Design the forearm of a handling robot, 300 a year. Origin: the wrist centre; x runs forward along the forearm's own axis, y along the wrist's hinge. At x = −710 a reducer's output face carries it, with a 96 mm spigot 5 high, twelve M10 threads in four groups of three on a 160 circle, an 8 mm dowel, and a 40 mm cable tube that reaches in to x = −580. The wrist swings ±120° between two supports; it needs 156 mm between them and a 100 mm bore in each, and a hub is held by sixteen M6 on a 122 circle at −y. A ball bearing, 100 mm across and 18 wide, is pressed into the bore at +y. Gauge pins set both joints to zero through two zero holes: for axis 4, the forearm's roll, one of 8 mm in the root flange, 113 mm from the x axis and midway between +y and +z; for axis 5, the wrist's hinge, one of 5 mm through the support at −y, 79 mm from the hinge and midway between +x and +z. Two motors, 100 mm square and 185 long, lie across at x = −400 and −275, their faces at y = −97 and 97, and each drives a 15 mm belt outside its support. Their mounts must slide 14 mm. The belts need covers against dust. The root sees up to 3,060 N m of bending. Weight counts, because the piece hangs 1.7 m from the shoulder.

The piece has to be light and hollow, and open at the root, both sides and the fork. A sand casting in A356 on one core gives that.

The neck is a rounded square, about 134 mm high with walls of 10 to 14. Its section modulus is about 185,000 mm³, with the rounded corners and the draft taken off, so 3,060 N m gives some 16.5 MPa. From there it grows into an oval body 174 to 179 mm high, which leaves 154 mm inside for the 100 mm motors.

Each side has a machined floor at y = ±97, on which the motor's sliding mount bears, and a rim at ±114 with ten M5 threads for a cover. A 350 × 106 window lets either motor in and gives it room to slide. The cheeks are 19 mm thick, and both 100 mm bores are cut in line.

The root flange is 20 mm thick. Its screws go in from the forearm's side, so flats are milled behind it for their washers.

The part in build123d (millimetres):

```python
"""Forearm."""

import math
from collections import namedtuple
from functools import cache
from build123d import *

ELBOW_RISE = 170  # axis 3 to axis 4
FOREARM_LENGTH = 1085  # axis 3 to the wrist centre, along axis 4
DRAFT = 1.5  # of the castings, degrees
STOCK = 3  # machining stock on the castings
PRINT = 30  # a core stands so far out of its casting
LEAD_IN, EDGE_BREAK = 0.8, 0.2  # chamfer at the mouth of a seat; at the edge of a narrow shoulder
GRIP = 0.01  # the cheek bores are so much under 100, to grip a pressed bearing ring
PITCH = {3: 0.5, 4: 0.7, 5: 0.8, 6: 1, 8: 1.25, 10: 1.5, 12: 1.75, 16: 2, 20: 2.5, 36: 4}
CLEARANCE = {3: 3.4, 4: 4.5, 5: 5.5, 6: 6.6, 8: 9, 10: 11, 12: 13.5, 16: 17.5, 20: 22, 36: 37}
DRILL_POINT = 140
DIMPLES, PORT_THREAD = {"port": (5, 4), "flush port": (0.5, 0)}, 15  # a grease port's countersink below and above its face; depth of its thread
DOWELS = {8: 20, 5: 12}  # length by diameter; a dowel stands out by its diameter
Facing = namedtuple("Facing", "plane length width radius height")  # a rounded rectangle, cleared to that height
Seat = namedtuple("Seat", "plane steps")  # bores, each (diameter, depth)
Holes = namedtuple("Holes", "plane points kind size depth")  # kind: clear, sunk, port, flush port, fitting; tapped or reamed, blind or "through"
Groove = namedtuple("Groove", "plane bore diameter depth width")  # for a circlip, from that depth inward


def facing(way, x=0, y=0, z=0):
    """The plane through a point that looks one way."""
    axes = {"+x": ((0, 1, 0), (1, 0, 0)), "-x": ((0, 1, 0), (-1, 0, 0)), "+y": ((1, 0, 0), (0, 1, 0)), "-y": ((1, 0, 0), (0, -1, 0)), "+z": ((1, 0, 0), (0, 0, 1)), "-z": ((1, 0, 0), (0, 0, -1))}
    return Plane((x, y, z), *axes[way])


def polar(radius, angle):
    return radius * math.cos(math.radians(angle)), radius * math.sin(math.radians(angle))


def circle_of(count, diameter, start=0):
    return [polar(diameter / 2, start + 360 * k / count) for k in range(count)]


def clusters(count, diameter, start, size, step):
    """Groups of screws, evenly spaced round a circle."""
    return [polar(diameter / 2, start + 360 * k / count + step * (i - (size - 1) / 2)) for k in range(count) for i in range(size)]


def corners(x, y):
    return [(x, y), (-x, y), (-x, -y), (x, -y)]


def from_behind(points):
    """A pattern as the mating face sees it."""
    return [(x, -y) for x, y in points]


def tap_drill(size):
    return round(size - PITCH[size] + 0.01, 1)


def drill_depth(holes):
    """A blind hole is drilled past its thread or its reamed length."""
    return holes.depth + {"tapped": 3 * PITCH.get(holes.size, 0), "reamed": 3}.get(holes.kind, 0)


def lead_ins(seat):
    """The chamfer of each step of a seat; a shallow relief has none."""
    return [0 if depth - top < 2 else LEAD_IN if before - bore > 4 else EDGE_BREAK for (before, top), (bore, depth) in zip([(math.inf, 0), *seat.steps], seat.steps)]


def half_section(points, plane=Plane.XY):
    """The closed outline (radius, height) of a round piece about the plane's z."""
    points = [p for p, before in zip(points, points[-1:] + points[:-1]) if p != before]
    return Face(Wire.make_polygon([plane.from_local_coords((r, 0, z)) for r, z in points]))


def turned(points, plane=Plane.XY):
    return Solid.revolve(half_section(points, plane), 360, Axis(plane.origin, plane.z_dir))


def rounded_outline(length, width, radius):
    with BuildSketch() as outline:
        if length == width == 2 * radius:
            Circle(radius)
        elif width == 2 * radius:
            SlotOverall(length, width)
        else:
            RectangleRounded(length, width, radius)
    return outline.sketch.face()


def cutters(feature):
    """The room that a machined feature leaves."""
    plane = feature.plane
    if isinstance(feature, Facing):
        return [Solid.extrude(plane * rounded_outline(feature.length, feature.width, feature.radius), plane.z_dir * feature.height)]
    if isinstance(feature, Groove):
        return [Solid.make_cylinder(feature.diameter / 2, feature.width, plane.offset(-feature.depth - feature.width))]
    if isinstance(feature, Seat):
        outline, top = [(0, 0)], 0
        for (diameter, depth), edge in zip(feature.steps, lead_ins(feature)):
            outline += [(diameter / 2 + edge, -top), (diameter / 2, -top - edge), (diameter / 2, -depth)]
            top = depth
        return [turned([*outline, (0, -top)], plane)]
    radius = (CLEARANCE[feature.size] if feature.kind == "clear" else feature.size) / 2
    above = 2 * STOCK if feature.kind == "sunk" else 0
    outline = [(0, above), (radius, above), (radius, -feature.depth), (0, -feature.depth)]
    if feature.kind in ("tapped", "reamed"):
        core, floor = (tap_drill(feature.size) if feature.kind == "tapped" else feature.size - 0.2) / 2, -drill_depth(feature)
        outline[3:] = [(core, -feature.depth), (core, floor), (0, floor - core / math.tan(math.radians(DRILL_POINT / 2)))]
    if feature.kind in DIMPLES:  # a dimple, the thread, and a passage beyond it
        below, above = DIMPLES[feature.kind]
        outline = [(0, above), (radius + below + above, above), (radius, -below), (radius, -PORT_THREAD), (radius - 0.5, -PORT_THREAD), (radius - 0.5, -feature.depth), (0, -feature.depth)]
    hole = turned(outline)
    return [plane.location * Pos(x, y) * hole for x, y in feature.points]


def machine(*features):
    """Cuts the features from the piece that is being built."""
    for feature in features:
        add(cutters(feature), mode=Mode.SUBTRACT)


def drawn(outline, ahead, behind, angle=DRAFT):
    """A cast shape: an outline in the parting, drawn out to both sides with draft."""
    parting = Plane(outline)
    with BuildPart() as shape:
        for way, depth in ((parting, ahead), (parting.reverse(), behind)):
            half = Solid.extrude(outline, way.z_dir * depth)
            add(half.draft(half.faces().filter_by(way, reverse=True), way, angle))
    return shape.part


def end_faces(parting, low, high):
    """The room between two cast faces, at low and high along the parting's x, that fall away from it with draft."""
    with BuildSketch(parting) as outline:
        with Locations(((low + high) / 2, 0)):
            Rectangle(high - low, 300)
    return drawn(outline.sketch.face(), 130, 130, 1.2)


Reducer = namedtuple("Reducer", "pilot pilot_depth flange flange_height body body_height carrier face bore screw case_holes carrier_screw carrier_holes ratio dowel case_dowel carrier_dowel")
REDUCER_4 = Reducer(199, 14, 250, 60, 206, 61, 160, 90, 62, 8, circle_of(16, 226, 11.25), 10, clusters(4, 160, 0, 3, 15), 36.75, 8, polar(113, 45), polar(80, 225))
REDUCER_5 = Reducer(136, 11, 176, 20, 140, 32, 100, 40, 28, 6, circle_of(16, 158, 11.25), 8, clusters(3, 78, 90, 4, 22), 105, 5, polar(79, -45), polar(39, 150))
AXIS_4 = facing("+x", 285, 0, ELBOW_RISE)


def turned_about(plane, angle):
    return Plane(plane.location * Rot(0, 0, angle))


FOREARM_ROOT = AXIS_4.origin.X + REDUCER_4.face - FOREARM_LENGTH
ROOT_RADIUS, ROOT_THICK = 93, 20
ROOT_CORNER = 92  # one corner of the flange is square, for the zero hole of axis 4
NECK = [(FOREARM_ROOT + 12, 66, 66, 24), (-640, 68, 67, 26), (-570, 84, 72, 28), (-480, 106, 82, 20)]  # x, half width, half height, corner
NECK_BLEND = [(-660, 62, 46), (-540, 113, 80)]  # from the neck's sides into the oval: x, half width, half height
TOP_PADS, PLATE_PAD, UNDER_RIB = (-425, -285), (-215, 70, 44, 93), -305  # x of the two on top; x, length, width and depth of the oval one underneath; x of the rib there
OVAL_RADIUS, OVAL_LENGTH = 87, 470  # of the sides and their covers; between the centres of the round ends
RIM, RIM_WIDTH, SIDE_FLOOR, SIDE_INSIDE, FOREARM_WALL = 114, 15, 97, 82, 10
FORK_HALF, THROAT = 78, -145
CHEEK_BORE = REDUCER_5.carrier  # of both cheeks
SIDE_WINDOW = (-345, 350, 106, 20)  # middle, length, height, corner
COVER_SCREW_RADIUS = OVAL_RADIUS - RIM_WIDTH / 2
COVER_SCREWS = [(COVER_SCREW_RADIUS, 0), *[(-130 * k, COVER_SCREW_RADIUS) for k in range(4)], (-OVAL_LENGTH - COVER_SCREW_RADIUS, 0), *[(-130 * k, -COVER_SCREW_RADIUS) for k in (3, 2, 1, 0)]]


def dowel_hole(plane, size, point, pressed=False):
    """The hole that holds a dowel, or that which slips over it."""
    return Holes(plane, [point], "reamed", size, DOWELS[size] - size if pressed else size + 2)


def carrier_dowel_hole(plane, reducer):
    return dowel_hole(plane, reducer.dowel, *from_behind([reducer.carrier_dowel]))


BELT_PITCH, PULLEY_TEETH, BELT_TEETH_5, BELT_TEETH_6 = 5, 40, 200, 150  # HTD 5M
MOTOR_5 = turned_about(facing("+y", -BELT_PITCH * (BELT_TEETH_5 - PULLEY_TEETH) / 2, -SIDE_FLOOR), 180)
MOTOR_6 = facing("-y", -BELT_PITCH * (BELT_TEETH_6 - PULLEY_TEETH) / 2, SIDE_FLOOR)
MOTOR_PLATE_HOLES = corners(20, 62)
BELT_SLACK, BELT_TAKE_UP = 11, 3  # a motor slides so far inward, to let its belt over the pulley's flange, and so far outward
HUB_HOLES = circle_of(16, 122, 11.25)
ROOT_SPIGOT, ROOT_FLATS = (96, 5), 67  # of carrier 4; the flats beside the screws' washers
ROOT = facing("-x", FOREARM_ROOT)


def motor_plate_taps(motor):
    return [(motor.origin.X + x + (BELT_SLACK - BELT_TAKE_UP) / 2, y) for x, y in MOTOR_PLATE_HOLES]


def forearm_side(way, side, motor):
    rim, floor = facing(way, y=side * RIM), facing(way, y=side * SIDE_FLOOR)
    middle, inner = Pos(-OVAL_LENGTH / 2, 0), OVAL_RADIUS - RIM_WIDTH
    return [Facing(Plane(rim.location * middle), OVAL_LENGTH + 2 * OVAL_RADIUS + 10, 2 * OVAL_RADIUS + 10, OVAL_RADIUS + 5, 2 * STOCK),
            Facing(Plane(floor.location * middle), OVAL_LENGTH + 2 * inner, 2 * inner, inner, RIM - SIDE_FLOOR), Seat(floor, [(CHEEK_BORE - GRIP, SIDE_FLOOR - FORK_HALF + 1)]),
            Holes(rim, COVER_SCREWS, "tapped", 5, 12), Holes(floor, motor_plate_taps(motor), "tapped through", 6, SIDE_FLOOR - SIDE_INSIDE + 1)]


FOREARM_NEAR = [*forearm_side("-y", -1, MOTOR_5), Holes(facing("-y", y=-SIDE_FLOOR), HUB_HOLES, "tapped through", 6, SIDE_FLOOR - FORK_HALF + 1),
                Holes(turned_about(facing("-y", y=-RIM), 90), [REDUCER_5.case_dowel], "reamed through", REDUCER_5.dowel, RIM - FORK_HALF + 1)]  # the zero hole of axis 5, under the belt cover
FOREARM_FAR = forearm_side("+y", 1, MOTOR_6)
FOREARM_END = [Facing(ROOT, 2 * ROOT_RADIUS + 10, 2 * ROOT_RADIUS + 10, 10, 3 * STOCK), Seat(ROOT, [(ROOT_SPIGOT[0], ROOT_SPIGOT[1] + 1)]), Holes(ROOT, REDUCER_4.carrier_holes, "clear", 10, ROOT_THICK + 2 * STOCK),
               carrier_dowel_hole(ROOT, REDUCER_4), Holes(ROOT, from_behind([REDUCER_4.case_dowel]), "reamed through", REDUCER_4.dowel, ROOT_THICK + 1)]


def neck(rows):
    """Rounded squares, their top and bottom drafted from the parting."""
    with BuildPart() as body:
        for x, wide, high, corner in rows:
            fall = wide * math.tan(math.radians(DRAFT))
            with BuildSketch(Plane.YZ.offset(x)) as row:
                Polygon((0, high), (-wide, high - fall), (-wide, fall - high), (0, -high), (wide, fall - high), (wide, high - fall), align=None)
                fillet(row.vertices().filter_by(lambda v: abs(v.X) > 1), corner)
        loft()
    return body.part


def oval(radius, plane):
    return plane * Pos(-OVAL_LENGTH / 2, 0) * rounded_outline(OVAL_LENGTH + 2 * radius, 2 * radius, radius)


@cache
def forearm_form():
    with BuildPart() as pad:  # for the maker's plate
        x, length, width, depth = PLATE_PAD
        with BuildSketch(facing("-z", x, 0, 5 - OVAL_RADIUS)):
            Ellipse(length / 2, width / 2)
        extrude(amount=15)
        add(drawn(facing("-y", x) * rounded_outline(2 * length, 2 * depth, 3), width, width), mode=Mode.INTERSECT)
    with BuildPart() as flange:
        with BuildSketch(facing("+x", FOREARM_ROOT - 15)) as disc:
            Polygon((0, 0), (ROOT_CORNER, 0), (ROOT_CORNER, ROOT_CORNER - 2.5), (0, ROOT_CORNER), align=None)
            fillet(disc.vertices().filter_by(lambda v: v.X > 1 and v.Y > 1), 11)
            Circle(ROOT_RADIUS)
        extrude(amount=60)
        add(end_faces(Plane.XZ, FOREARM_ROOT - STOCK - 1.5, FOREARM_ROOT + ROOT_THICK + STOCK + 1), mode=Mode.INTERSECT)
    with BuildPart() as forearm:
        for x, wide, high in NECK_BLEND:
            with BuildSketch(Plane.YZ.offset(x)):
                Ellipse(wide, high)
        loft()
        add(drawn(oval(OVAL_RADIUS + 2.4, Plane.XZ), RIM + STOCK, RIM + STOCK, 1.2))
        add([neck(NECK), flange.part, pad.part])
        for x, side, length, height in [*[(x, 1, 28, 11) for x in TOP_PADS], (0, -1, 28, 9), (UNDER_RIB, -1, 11, 4)]:  # the pads on top, the boss under each cheek, the rib
            add(drawn(facing("-y", x, 0, side * OVAL_RADIUS) * rounded_outline(length, 2 * height, 3.5), RIM - 4, RIM - 4, 1.2))
    return forearm.part


@cache
def forearm_rooms():
    middle, length, height, corner = SIDE_WINDOW
    inside = OVAL_RADIUS - FOREARM_WALL
    with BuildPart() as body:
        with Locations((THROAT - FOREARM_WALL - 2, 0, 0)):
            Box(THROAT + OVAL_LENGTH + 25, 2 * SIDE_INSIDE, 2 * inside, align=(Align.MAX, Align.CENTER, Align.CENTER))
        fillet(body.edges(), 10)
    with BuildPart() as room:
        add(body.part)
        add(neck([(FOREARM_ROOT + ROOT_THICK + 4, 52, 52, 18), *[(x, min(wide - FOREARM_WALL, SIDE_INSIDE - 6), high - FOREARM_WALL - 2, 18) for x, wide, high, _ in NECK[1:]]]))
        add(turned([(0, -PRINT - 4), (40, -PRINT), (40, ROOT_THICK + 10), (0, ROOT_THICK + 10)], facing("+x", FOREARM_ROOT)))
        with BuildSketch(Plane.XZ):
            with Locations((middle, 0)):
                RectangleRounded(length, height, corner)
            Circle(CHEEK_BORE / 2 - STOCK)
        extrude(amount=SIDE_FLOOR + 2 * STOCK, both=True)
        for way, side in (("-y", -1), ("+y", 1)):
            extrude(oval(OVAL_RADIUS - RIM_WIDTH - STOCK, facing(way, y=side * (SIDE_FLOOR + STOCK))), amount=PRINT, taper=DRAFT)
    with BuildSketch(Plane.XZ) as around:
        with Locations((THROAT - 20, 0)):
            RectangleRounded(OVAL_RADIUS - THROAT + 50, 2 * (OVAL_RADIUS + PRINT), 10, align=(Align.MIN, Align.CENTER))
    with BuildPart() as fork:
        with BuildSketch():
            with Locations((THROAT, 0)):
                RectangleRounded(400, 2 * FORK_HALF, 14, align=(Align.MIN, Align.CENTER))
        extrude(amount=2 * OVAL_RADIUS, both=True)
        add(drawn(around.sketch.face(), 100, 100), mode=Mode.INTERSECT)
    return [room.part + fork.part]


with BuildPart() as forearm:
    add(forearm_form())
    add(forearm_rooms(), mode=Mode.SUBTRACT)
    machine(*FOREARM_NEAR, *FOREARM_FAR, *FOREARM_END)
    with BuildSketch(ROOT.offset(-ROOT_THICK)):  # seats for the washers, behind the flange
        Rectangle(2 * ROOT_RADIUS + 10, 2 * ROOT_RADIUS + 10)
        Rectangle(2 * ROOT_FLATS, 2 * ROOT_FLATS, mode=Mode.SUBTRACT)
    extrude(amount=-2 * STOCK, mode=Mode.SUBTRACT)

result = forearm.part
```
